- Connects one end of an AA cell to a circuit board in a toy handset; the same piece serves plus and minus.
- Datum: the board's underside, and the middle of the cell bay below it.
- Board: 1.6 mm thick, with a 2.2 mm plated hole 24 mm from the middle. Joystick bodies cover its top from 27 mm outward.
- Cell: its axis 11.2 mm below the board, its end 25.15 mm from the middle; it may be up to 50.5 mm long. It is pushed in from below.
- Bay: end wall at 28 mm. Its roof, 2.4 to 3.8 mm below the board, has a slot 5.4 mm wide from 23.6 to 27.8 mm.
- Ribs that stop the cell leave a gap of 5.8 mm for the contact.
- Current: 30 mA. 400,000 a year.

The hole has to be at 24 mm to miss the joysticks, but a spring needs the room behind the cell's end. So the strip steps outward: a jog at 60 degrees takes it from the hole to the bay's end wall. From there a leaf leans back at 23 degrees and meets the cell with a rounded crest. The last 2.4 mm turns away at 36 degrees, so a cell coming from below slides in without catching.

I use phosphor bronze 0.4 mm thick, because it is springy and solders well. It is stamped and bent in a progressive die and plated. Bends have a 1.2 mm inside radius, three times the thickness.

The strip is 5 mm wide, which passes the roof slot and the gap between the ribs. Its tail narrows to 2 mm for the hole, and the shoulders left beside it rest on the board and set the height. The program draws the strip free, as it is made. A leaf at 17 degrees would hold its crest 25.2 mm from the middle, and a 50.3 mm cell ends at 25.15 mm: that cell would get no force and a shorter one could lose contact. At 23 degrees two free crests stand 48.7 mm apart and their tips 52.1 mm, so a 50.5 mm cell still enters between the tips and pushes each crest back by 0.9 mm; the shortest, of 49.2 mm, pushes it back by 0.25 mm. The crest takes about 4 N per mm over the first 0.3 mm, until the bend above the leaf meets the bay's end wall, and about 12 N per mm from there. I estimate 1 to 8 N over the range of cell lengths, still to be tested. At 8 N that bend is stressed to about 470 N/mm², so the bronze must be spring hard.

CAD program (CadQuery, mm):

```python
"""Cell contact. Its shoulders, at x = 0, bear on its own pad under the board, and x runs down from there; z = 0 lies 24.2 from the bay's middle, and +z points to the cell. The steep tip leads the cell in. The strip is drawn free: two tips stand 52.1 apart, two crests 48.7."""

import math
import cadquery as cq

PAD_BAY = (56, 29.6, 16.2)
PAD_BOARD_T = 1.6
CONTACT_T = 0.4
CONTACT_W = 5
CONTACT_TAIL_W = 2
CONTACT_TAIL_X = 24  # clear of the sticks' bodies
CONTACT_BEND_R = 1.2
CONTACT_ANGLES = (-60, 23, -36)  # of its jog, leaf and tip when free, from the upright
CONTACT_GAP = 48.7  # between two free crests; the shortest cell is 49.2 long

CONTACT_X = PAD_BAY[0] / 2 - 0.2
CONTACT_TAIL = PAD_BOARD_T + 1
CONTACT_ROOT = 0.5
CONTACT_TIP = 2.4
CONTACT_BENDS = [b - a for a, b in zip((0, *CONTACT_ANGLES), CONTACT_ANGLES)]


def contact_leg(rise, degrees):
    """The straight length of a leg that, with its two bends, gains this much across the upright."""
    angle = math.radians(abs(degrees))
    return (rise - CONTACT_T - (2 * CONTACT_BEND_R + CONTACT_T) * (1 - math.cos(angle))) / math.sin(angle)


CONTACT_LEGS = [contact_leg(CONTACT_X - CONTACT_TAIL_X + CONTACT_T / 2, CONTACT_ANGLES[0]), contact_leg(CONTACT_X - CONTACT_GAP / 2, CONTACT_ANGLES[1]), CONTACT_TIP]

middle = CONTACT_BEND_R + CONTACT_T / 2


def contact_side(offset):
    """One side of the strip, this far from its middle line: its two ends, and between them the start, middle and end of each bend."""
    x, z, heading = CONTACT_ROOT, CONTACT_T / 2, 0
    points = [(-CONTACT_TAIL, z + offset)]
    for angle, length in zip(CONTACT_BENDS, CONTACT_LEGS):
        turn = math.copysign(1, angle)
        cx = x - turn * middle * math.sin(heading)
        cz = z + turn * middle * math.cos(heading)
        radius = middle - turn * offset
        for share in (0, 0.5, 1):
            a = heading + math.radians(angle) * share
            points.append((cx + turn * radius * math.sin(a), cz - turn * radius * math.cos(a)))
        heading += math.radians(angle)
        x = cx + turn * middle * math.sin(heading) + length * math.cos(heading)
        z = cz - turn * middle * math.cos(heading) + length * math.sin(heading)
    points.append((x - offset * math.sin(heading), z + offset * math.cos(heading)))
    return points


upper = contact_side(CONTACT_T / 2)
lower = contact_side(-CONTACT_T / 2)[::-1]

profile = cq.Workplane("XZ").moveTo(*upper[0])
for k in (1, 4, 7):
    profile = profile.lineTo(*upper[k]).threePointArc(upper[k + 1], upper[k + 2])
profile = profile.lineTo(*upper[-1]).lineTo(*lower[0])
for k in (1, 4, 7):
    profile = profile.lineTo(*lower[k]).threePointArc(lower[k + 1], lower[k + 2])
contact = profile.lineTo(*lower[-1]).close().extrude(CONTACT_W / 2, both=True)

# the narrow tail, up to the shoulders
beside = (CONTACT_W + CONTACT_TAIL_W / 2) / 2
contact = contact.cut(
    cq.Workplane("XY")
    .pushPoints([(-(CONTACT_TAIL + 1) / 2, s * beside) for s in (-1, 1)])
    .box(CONTACT_TAIL + 1, CONTACT_W - CONTACT_TAIL_W / 2, 2)
)

result = contact
```
